Sixty-three of these sheets, 3.15 million a year, make up nearly all of a 32 mm stator stack that is also the motor's outer wall, at most 57 mm square. All positions are from the motor's axis: inside turns a 34.25 mm rotor with 50 teeth, bells centre on the bore with 34.38 mm spigots, four M3 tie screws pass at (16, 25) mm and its quarter turns, and M5 screw heads of 8.5 mm must slide past outside on a 47.14 mm square. The stack carries eight coils of 0.6 mm wire, 34 turns each, over insulation up to 1 mm thick, laid by a 1.2 mm needle from the bore, and its field reverses at up to 833 Hz.

Flux that reverses at 833 Hz calls for thin sheet, so this is 0.5 mm M400-50A from a progressive die.

- The bore is 34.4 mm, which leaves a 0.075 mm gap to the rotor and 0.02 mm of play for the spigots.
- Eight poles carry six teeth each at the rotor's 7.2° pitch. The gaps between teeth are 1.32 mm wide and 0.8 mm deep.
- Poles are 7 mm wide. Their flux divides in the yoke, so 3.3 mm of iron at the flats, near half a pole, suits it.
- Slot mouths of 1.9 mm pass the needle.
- Each side is 38.4 mm wide, its rounded shoulders included, and the corner flutes clear the M5 heads by about 0.1 mm.
- Four half-sheared pegs, 1.5 mm across and 0.25 mm high, press into 1.48 mm pits of the next sheet, so the stack holds together without welding.
- The tie screws have 3.4 mm holes.

CAD program (CadQuery, mm):

```python
"""Stator lamination."""

import math
import cadquery as cq

FRAME = 57.0
FLAT_WIDTH = 38.4  # of each side, between the corner flutes
FLUTE_R = 4.2  # clears the 8.5 mm head of an ISO 4762 M5 mounting bolt
SHOULDER_R = 2.5
SHEET = 0.5
TIE_AT = (16.0, 25.0)
TIE_HOLE = 3.4
POLES = 8
HALF_POLE = 180 / POLES
BORE = 34.4
YOKE_APOTHEM = 25.2
POLE_WIDTH = 7.0
NECK_HEIGHT, SHOE_SLOPE = 19.1, 33.0  # where the shoe leaves the pole, and the slope of its back
SLOT_MOUTH = 1.9  # passes the winder's 1.2 mm needle
SLOT_CORNER_R = 0.25
PEG_D, PEG_HEIGHT = 1.5, 0.25  # half-sheared pegs interlock the sheets
PIT_D = PEG_D - 0.02
STATOR_PEG_AT = (-15.5, 24.5)
ROTOR_TEETH, POLE_TEETH = 50, 6
TOOTH_PITCH = 360 / ROTOR_TEETH
TOOTH_GAP = 1.32
STATOR_GAP_DEPTH = 0.8


def slope(degrees):
    return math.tan(math.radians(degrees))


def turned(point, degrees):
    """A point (x, y) turned about the motor's axis."""
    c, s = math.cos(math.radians(degrees)), math.sin(math.radians(degrees))
    return (point[0] * c - point[1] * s, point[0] * s + point[1] * c)


def around(point, count):
    return [turned(point, 360 * k / count) for k in range(count)]


TIE_POINTS = around(TIE_AT, 4)
STATOR_PEG_POINTS = around(STATOR_PEG_AT, 4)
POLE_ANGLES = [360 * k / POLES for k in range(POLES)]
STATOR_GAP_ANGLES = [pole + (k + 1 - POLE_TEETH / 2) * TOOTH_PITCH for pole in POLE_ANGLES for k in range(POLE_TEETH - 1)]


def body():
    """The square with a flute at each corner, which lets a key reach the mounting bolts."""
    reach = FLAT_WIDTH / 2 + 1
    return (
        cq.Workplane("XY")
        .rect(FRAME, FLAT_WIDTH)
        .extrude(SHEET)
        .union(cq.Workplane("XY").rect(FLAT_WIDTH, FRAME).extrude(SHEET))
        .edges("|Z")
        .edges("<X or >X or <Y or >Y")
        .fillet(SHOULDER_R)
        .edges("|Z")
        .edges(cq.selectors.BoxSelector((-reach, -reach, -1), (reach, reach, 1)))
        .fillet(FLUTE_R)
    )


def slot_side():
    """One side of the winding slot that lies about +y, from its mouth to the yoke."""
    flank = POLE_WIDTH / 2
    x, y = turned((-flank, NECK_HEIGHT), -HALF_POLE)
    tip = (SLOT_MOUTH / 2, y - (x - SLOT_MOUTH / 2) * slope(SHOE_SLOPE - HALF_POLE))
    return [tip, (x, y), turned((-flank, YOKE_APOTHEM), -HALF_POLE)]


def slot_outline():
    """The slot with its mouth, which runs on into the bore."""
    half = [(SLOT_MOUTH / 2, BORE / 2 - 1), *slot_side()]
    corner = (0, YOKE_APOTHEM / math.cos(math.radians(HALF_POLE)))
    return [*half, corner, *[(-x, y) for x, y in reversed(half)]]


slot = (
    cq.Workplane("XY")
    .polyline(slot_outline())
    .close()
    .extrude(SHEET)
    .edges("|Z")
    .fillet(SLOT_CORNER_R)
)
gaps = (
    cq.Workplane("XY")
    .pushPoints([
        cq.Location((0, 0, 0), (0, 0, 1), angle) * cq.Location((BORE / 2, 0, 0))
        for angle in STATOR_GAP_ANGLES
    ])
    .slot2D(2 * STATOR_GAP_DEPTH, TOOTH_GAP)
    .extrude(SHEET)
)
ties = cq.Workplane("XY").pushPoints(TIE_POINTS).circle(TIE_HOLE / 2).extrude(SHEET)

sheet = body().cut(cq.Workplane("XY").circle(BORE / 2).extrude(SHEET))
for angle in POLE_ANGLES:
    sheet = sheet.cut(slot.rotate((0, 0, 0), (0, 0, 1), angle + HALF_POLE))
sheet = sheet.cut(gaps).cut(ties)

pegs = cq.Workplane("XY").pushPoints(STATOR_PEG_POINTS).circle(PEG_D / 2).extrude(-PEG_HEIGHT)
pits = (
    cq.Workplane("XY", origin=(0, 0, SHEET))
    .pushPoints(STATOR_PEG_POINTS)
    .circle(PIT_D / 2)
    .extrude(-PEG_HEIGHT)
)

result = sheet.union(pegs).cut(pits)
```
